- Upright and lengthwise rib that carries half of one fork's load into a lift carriage.
- Datum: heel face (y, plus toward the fork's tip) and floor (z), forks lowered.
- Fork: 6 mm channel, z 30 to 90, inside bends R14. The rib lies against its side wall; a fixed leg stands 19 mm from that wall. The fork's bend is cut away to y 215.5 above z 69.
- Carriage plate: y -10 to 0, from z 150.5 up.
- Cross bar on top at z 680, y -40 to 0; cross tie at y -64 to -14, z 40 to 80.
- Fixed floor plate: edge at y -85, top at z 78.
- Fixed encoder on its shelf, before the left rib: back at y -97, z 160 to 246.
- A 14 mm cable tube lies on the rib from y 465 to 865, inside the fork.
- Passing sideways: an 8 mm pin at y -23, z 245; an M12 x 1 sensor at y -27, z 125.
- Load: 3.45 kN at y 600, 300,000 times.
- 600 a year.

The load bends the heel with 2.07 kN m. Only 60 mm of height is free, and the leg leaves 19 mm across. A 15 mm plate keeps 4 mm of play and would see 230 MPa alone; the fork's sheet takes a share. S355 is needed, and laser cutting gives this outline in one piece with no weld across the corner.

At the heel the rib fills the fork's full height and turns up with R25, ground smooth because cracks would start there. Above, it is 83 mm deep at z 200 and tapers to 30 mm under the cross bar, as the bending falls. Its front edge steps over the floor plate with R40.

Outward, the rib drops below the fork's bend, then to a 22 mm bar that leaves room for the cable tube and runs on to y 875.

The pin's hole is 13 mm, so the pin passes without lining up exactly. The sensor screws straight into a tapped hole.

CAD program (FreeCAD, mm):

```python
"""Inner rib. z is 0 on the floor; y is 385 at the heel face, so take 385 off for the brief's y."""

from math import sin, tan
import FreeCAD as App
import Part
from FreeCAD import Vector

CLEAR = 28
LEG_H = 50
LEG_Y = (300, 925)
LEG_TOP = CLEAR + LEG_H
PAD_T = 25
PAD_TOP = LEG_TOP + PAD_T
BUFFER_H = 15
FOOT_Z = PAD_TOP + BUFFER_H
HEEL = 385
FORK_TOP = 90
FORK_H = 60
FORK_T = 6
FORK_R = 14
CARRIAGE_T, CARRIAGE_TOP, RIB_T, RIB_END = 10, 680, 15, 800
TAIL_H, TAIL_END = 22, 1260  # each rib runs on as a bar along the fork's lower edge
CARRIAGE_Y = HEEL - CARRIAGE_T
RIB_Y, RIB_R, RIB_ARM = LEG_Y[0] + 6, 40, FORK_TOP - FORK_T - FORK_R - 1  # a rib's edge behind the floor plate, the radius over it, and its top under the fork's bend
HEEL_R, HEEL_TOP, HEEL_END = 25, 150, 600  # the ribs come through fork and plate and form the heel; its radius and the weld toes there are ground smooth
FLAP_AT = (362, 245)
FLAP_PIN = 8
FLAP_SWITCH = (358, 125)


def profile(x, points):
    """A closed outline at x through (y, z) or (y, z, corner radius)."""
    corners, stops = [Vector(x, p[0], p[1]) for p in points], []
    for k, corner in enumerate(corners):
        r = points[k][2] if len(points[k]) > 2 else 0
        if not r:
            stops.append([corner])
            continue
        back = (corners[k - 1] - corner).normalize()
        ahead = (corners[(k + 1) % len(corners)] - corner).normalize()
        half = back.getAngle(ahead) / 2
        middle = (back + ahead).normalize()
        stops.append([corner + back * (r / tan(half)), corner + middle * (r / sin(half) - r), corner + ahead * (r / tan(half))])
    edges = []
    for before, stop in zip(stops[-1:] + stops, stops):
        if (stop[0] - before[-1]).Length > 1e-6:
            edges.append(Part.LineSegment(before[-1], stop[0]).toShape())
        if len(stop) == 3:
            edges.append(Part.Arc(*stop).toShape())
    return Part.Face(Part.Wire(edges))


def hole(d, point):
    """A cutter along x, right through the rib at (y, z)."""
    return Part.makeCylinder(d / 2, RIB_T + 2, Vector(-RIB_T / 2 - 1, *point), Vector(1, 0, 0))


def rib(front):
    """Stiffens the fork from inside, forms its heel and rises in front of the carriage plate; front: its leading edge from the top down."""
    low = FORK_TOP - FORK_H
    tail = [(TAIL_END - 20, low, 20), (TAIL_END, low + 12, 3), (TAIL_END, low + TAIL_H), (RIB_END, low + TAIL_H, 40), (RIB_END - 50, RIB_ARM, 20)]
    heel = [(HEEL_END, RIB_ARM), (HEEL_END, FORK_TOP, 5), (HEEL, FORK_TOP, HEEL_R), (HEEL, HEEL_TOP), (CARRIAGE_Y, HEEL_TOP)]
    return [(RIB_Y, low, 8), *tail, *heel, (CARRIAGE_Y, CARRIAGE_TOP), *front]


front = [(CARRIAGE_Y - 30, CARRIAGE_TOP, 8), (LEG_Y[0] - 8, 200, 40), (LEG_Y[0] - 8, FOOT_Z, 20), (RIB_Y, FORK_TOP, RIB_R)]
p = profile(-RIB_T / 2, rib(front)).extrude(Vector(RIB_T, 0, 0))
p = p.cut(hole(FLAP_PIN + 5, FLAP_AT))  # the flap's pin goes in here
p = p.cut(hole(12, FLAP_SWITCH))

result = p
Part.show(result)
```
